This is the fixed magnet pot of a spring-closed holding brake. Datum: its back face; 0° is toward the connector.

- Back: stands in a housing register 50.06 mm in diameter and 2 mm high. Above that the room is 51 mm across.
- M2.5 screws enter from both ends at 60°, 180° and 300°, on a radius of 22.4 mm.
- Shaft: 10.8 mm, turning. A 14 mm shim on it may stand 0.5 mm into the back.
- Armature: a steel disc whose near face rests 18.2 mm from the datum. The coil pulls it in by 0.2 mm, onto the body.
- Coil on its former: 26.3 mm inside, 38.7 mm outside, 13.8 mm high, set in resin; 420 ampere-turns. A terminal block 7.94 mm wide and 14.2 mm high leads out at 0°.
- Six springs, 3.5 mm across and 12.2 mm long when fitted, push the armature evenly with 102 N in all.
- 30,000 a year.

The body is first a path for flux, so it wants soft, low-carbon steel in one piece. C10C can be cold-formed with its coil groove, which saves cutting a deep ring from solid. Cold forming also makes the steel magnetically harder, and a pot that stays magnetised can hold the armature back from the springs when the current is cut, so the formed blank is annealed. Faces and rim are then turned, holes drilled and tapped, and the part zinc-plated.

It is 18 mm high, which leaves the 0.2 mm gap. The groove runs from 26 to 39 mm across and 14.5 mm deep, over a 3.5 mm floor. An 8 mm slot lets the terminal block out at 0°.

The springs sit in the outer pole, in pockets 3.8 mm wide and 12 mm deep. Their radius of 22.15 mm is the middle of that wall, so 0.75 mm of steel stays on both sides. Starting at 30° and stepping by 60°, they miss the screws and the slot.

The 12 mm bore clears the shaft by 0.6 mm all round. A recess at the back, 15.5 mm wide and 1.5 mm deep, lets the shim turn freely.

The model, in FreeCAD:

```python
"""Brake body."""

import math
import FreeCAD as App
import Part
from FreeCAD import Vector

LEAD_IN = 0.3
BRAKE_D, BRAKE_H, BRAKE_BORE, BRAKE_R = 50, 18, 12, 22.4  # BRAKE_R carries the screws
BRAKE_REGISTER, BRAKE_RIM_D, SHIM_ROOM = 7.2, 49.6, (15.5, 1.5)
GROOVE_ID = 26
GROOVE_OD = 39
GROOVE_DEPTH = 14.5
LEAD_SLOT = 8
SPRINGS = 6
SPRING_R = 22.15
POCKET_D, POCKET_DEPTH = 3.8, 12
BRAKE_SCREWS, SPRING_START = (60, 180, 300), 30


def polar(radius, angle, z=0):
    return Vector(radius * math.cos(math.radians(angle)), radius * math.sin(math.radians(angle)), z)


def section(*points):
    """Half a section (radius, height), to revolve about z."""
    corners = [Vector(r, 0, z) for r, z in points]
    return Part.Face(Part.makePolygon(corners + corners[:1]))


bore, register, rim = BRAKE_BORE / 2, BRAKE_D / 2, BRAKE_RIM_D / 2
body = section((bore, 0), (register - LEAD_IN, 0), (register, LEAD_IN), (register, BRAKE_REGISTER), (rim, BRAKE_REGISTER + LEAD_IN),
               (rim, BRAKE_H - LEAD_IN), (rim - LEAD_IN, BRAKE_H), (bore, BRAKE_H)).revolve(Vector(0, 0, 0), Vector(0, 0, 1), 360)

# the coil's groove, and the way out for its leads
floor = BRAKE_H - GROOVE_DEPTH
groove = Part.makeCylinder(GROOVE_OD / 2, GROOVE_DEPTH, Vector(0, 0, floor))
groove = groove.cut(Part.makeCylinder(GROOVE_ID / 2, GROOVE_DEPTH, Vector(0, 0, floor)))
body = body.cut(groove)
body = body.cut(Part.makeBox(10, LEAD_SLOT, GROOVE_DEPTH, Vector(BRAKE_R - 5, -LEAD_SLOT / 2, floor)))

body = body.cut(Part.makeCylinder(SHIM_ROOM[0] / 2, SHIM_ROOM[1]))
for i in range(SPRINGS):
    angle = SPRING_START + i * 360 / SPRINGS
    body = body.cut(Part.makeCylinder(POCKET_D / 2, POCKET_DEPTH, polar(SPRING_R, angle, BRAKE_H - POCKET_DEPTH)))
for a in BRAKE_SCREWS:
    body = body.cut(Part.makeCylinder(2.5 / 2, BRAKE_H, polar(BRAKE_R, a)))  # M2.5

result = body.removeSplitter()
Part.show(result)
```
